Wrap-around wall of a valve cabinet on the side of an overhead lift. Datum: middle of its back; y across, z up.

- Mounting: the lift's wall has M5 threads at y = −55 and 110, z = ±155. A 5 mm valve panel, 246 × 340 mm, goes in from the front and shares these screws.
- Hoses leave through the back in 18 mm bushes at (−25, 25), (67, 50), (100, 40) and (−45, −42), and through a 14 mm grommet at (138, 130).
- Valves and hose loops reach 175 mm forward from the back.
- Door: 310 × 380 mm, hinged at the +y side. Its lock sits at y = −105, and a 40 mm cam turns toward −y to catch behind the front edge.
- Top and bottom are closed by separate sheets.
- Contents and door weigh about 6 kg. Dry hall, visible to users.
- Needed: 30 a year.

One strip of 1.5 mm DC01, laser-cut and given four bends, makes the back, both sides and two front lips. It needs no mould, and no seam runs down its length. After the top and bottom sheets are welded in, it is powder-coated.

The outside is 310 × 380 mm to match the door. A depth of 190 mm leaves about 13 mm between the hose loops and the inside of the lips.

The lips are 26 mm wide for two reasons. They leave an opening of 258 mm, so the 246 mm panel passes in with its valves mounted. And the lock's cam, which reaches y = −145, gets 16 mm of lip to hold behind. They also stiffen the open front.

The thin back doesn't carry the valves. Its four 5.5 mm holes line up with the panel's, so the screws clamp the sheet between the 5 mm panel and the lift's wall.

The model, in OpenSCAD:

```openscad
// Cabinet shell.

$fn = 96;
eps = 0.01;

REGULATOR_AT = [-27, -118, -278];
CYLINDER_SHIFT = 5;
CABINET_W = 310;
CABINET_H = 380;
CABINET_D = 190;
CABINET_Z = -303;
SHEET_T = 1.5;
CABINET_LIP = 26;
CABINET_SCREWS = [for (y = [-55, 110], z = [-155, 155]) [y, z]];
PILOT_AT = [138, 130];
// through the cabinet's back
LIFT_HOSE_Z = 50;
BLOCKING_WAY = [100, 40];
RAIL_BRAKE_WAY = [-45, -42];
SLEW_Y = 62;
BUSH_HOLE = 18;
CYLINDER_Y = SLEW_Y + CYLINDER_SHIFT;
CLEAR_5 = 5.5;

CABINET_WAYS = [
    [-25, REGULATOR_AT[2] - CABINET_Z],
    [CYLINDER_Y, LIFT_HOSE_Z],
    BLOCKING_WAY,
    RAIL_BRAKE_WAY
];

half = CABINET_W / 2;

module rounded(size, r) {
    offset(r) offset(delta = -r) square(size);
}

// The section of bent sheet; radius: inside, for all bends.
module folded(t, radius) {
    mouth = half - CABINET_LIP;
    difference() {
        translate([0, -half])
            rounded([CABINET_D, CABINET_W], radius + t);
        translate([t, t - half])
            rounded([CABINET_D - 2 * t, CABINET_W - 2 * t], radius);
        translate([CABINET_D - t - eps, -mouth])
            square([t + 2 * eps, 2 * mouth]);
    }
}

// Holes through the back, at points (y, z).
module drill(points, d) {
    for (p = points)
        translate([-eps, p[0], p[1]])
            rotate([0, 90, 0])
                cylinder(d = d, h = SHEET_T + 2 * eps);
}

difference() {
    translate([0, 0, -CABINET_H / 2])
        linear_extrude(CABINET_H)
            folded(SHEET_T, SHEET_T);
    drill(CABINET_SCREWS, CLEAR_5);
    drill(CABINET_WAYS, BUSH_HOLE);
    drill([PILOT_AT], 14);
}
```
